Between a robot's wrist and its claw sits a flat drive that rolls the claw, and it needs a cover against knocks and sand. Distances run from the wrist's hinge axis.

The wrist fitting has a shoulder at 35 mm, 64 mm across, on one half only, and from there a full round spigot of 59.94 mm up to 41 mm. The drive is 56 mm across and fills 41 to 63 mm. The drive's output, 40 mm across, stands out from its front to the claw. The claw's flat back, 52 by 48 mm, turns at 66 mm, through ±180°, and must not touch the cover. The cover carries no working load, and should look like part of the arm, which is bright metal tube. Two a year.

A plain sleeve keeps off knocks, and a felt ring in its mouth keeps out sand. I bore and part the sleeve from 63.5 mm 6061-T6 tube and polish it. Where the wrist has its shoulder, the sleeve's sides lie a quarter of a millimetre inside it; on the other half the sleeve's end stays in view.

The 60 mm bore slides over the spigot with 0.06 mm to spare, which suits a bonded joint 6 mm long. With no working load, that is enough, and screws would only take room. The same bore leaves 2 mm all round the drive.

The sleeve runs from 35 to 65.5 mm. It covers the drive's whole length and stops 0.5 mm short of the turning claw. That gap is unsealed, and the claw's back is smaller than the bore: beside it the sleeve's mouth alone would stand open by up to 6 mm, and let in sand as well as dust. So I close it with a felt ring round the output, a separate piece 2 mm thick, 60 mm outside and 40 mm inside. It goes in when the sleeve is bonded on, before the claw is mounted. It rests on the drive's front, from 63 to 65 mm, and stays 1 mm clear of the claw. Only its rim is glued, to the sleeve's bore, so that no glue comes near the turning output. The cover adds about 29 g to the end of the arm, 1 g of it felt.

The part in CadQuery (millimetres):

```python
"""Neck."""

import cadquery as cq

TUBE_D = 63.5
SOCKET_D = 60
LEAD_IN = 0.5
WRIST_LUGS_BASE = 35
NECK_END = 65.5  # a felt ring, 60 x 40 x 2, is glued into this mouth by its rim

result = (
    cq.Workplane("XY", origin=(0, 0, WRIST_LUGS_BASE))
    .circle(TUBE_D / 2)
    .circle(SOCKET_D / 2)
    .extrude(NECK_END - WRIST_LUGS_BASE)
    .faces("<Z")
    .edges(cq.selectors.RadiusNthSelector(0))
    .chamfer(LEAD_IN)
    .faces(">Z")
    .edges(cq.selectors.RadiusNthSelector(-1))
    .chamfer(LEAD_IN)
)
```
